240 a year are wanted of the plate that a track tensioner's spring pushes against. It is welded on a rod that slides between two frame rails. A screw turns inside the rod, and the plate must keep the rod from turning with it.

Measured in mm from the rod's axis:

- Rod: 36 across where the plate sits, with a 42 mm shoulder behind it.
- Spring: 80 outside, wire 16, pressing on the rear face with up to 17.4 kN.
- Rails: inner faces 70 to each side, flat from 5 to 65 above the axis. The plate slides 120 along them and mustn't jam.
- Turning effort from the screw: 20 N m.
- Wet mud lies between the rails.

Two jobs, one flat outline: a disc's worth of support for the spring, and two ends that reach the rails. Laser-cut S355 plate does it and welds to the rod.

The plate is 137 wide, so each end is 1.5 mm from its rail. That is loose enough to slide in mud and close enough to stop the rod after a small turn. The rod's turn then brings a high corner and a low one against the rails, about 30 mm apart in height, so 20 N m presses each with about 700 N. The ends stand 40 mm high, mostly against the rails' flats.

The spring's load acts at a radius of 32 and the rod holds at 18. The bending is 17,400 x 14 / 113 = 2,160 N mm per mm. At 15 mm thickness that is 58 MPa.

Below the axis the plate only has to back the spring, so it tapers to 50 wide at the bottom. Its sloping edges stay 46 from the axis, outside the spring's 40. The bore is 36.6, an easy fit for welding.

The model, in OpenSCAD:

```openscad
// Spring seat. Welded on the rod; its ends lie close to the rails, so the rod can't turn with the screw.

$fn = 96;
eps = 0.01;

RAIL_GAP = 140;
CORNER_R = 4;
THRUST_NOSE = 50;
SPRING_D = 80;
SEAT_T = 15;
SEAT_PLAY = 1.5;
ROD_END_D = 36;
ROD_PLAY = 0.6;

width = RAIL_GAP - 2 * SEAT_PLAY;
top = SPRING_D / 2;
below = SPRING_D / 2;
hole = ROD_END_D + ROD_PLAY;
thickness = SEAT_T;

nose_r = 2 * CORNER_R;
flank_angle = atan2(below, (width - THRUST_NOSE) / 2);
nose_x = THRUST_NOSE / 2 - nose_r * tan(flank_angle / 2);

module outline() {
    hull() {
        translate([-width / 2, 0])
            square([width, top]);
        // rounded corners of the thrust nose
        for (x = [-nose_x, nose_x])
            translate([x, nose_r - below])
                circle(r = nose_r);
    }
}

difference() {
    linear_extrude(height = thickness, center = true)
        outline();
    cylinder(d = hole, h = thickness + 2 * eps, center = true);
}
```
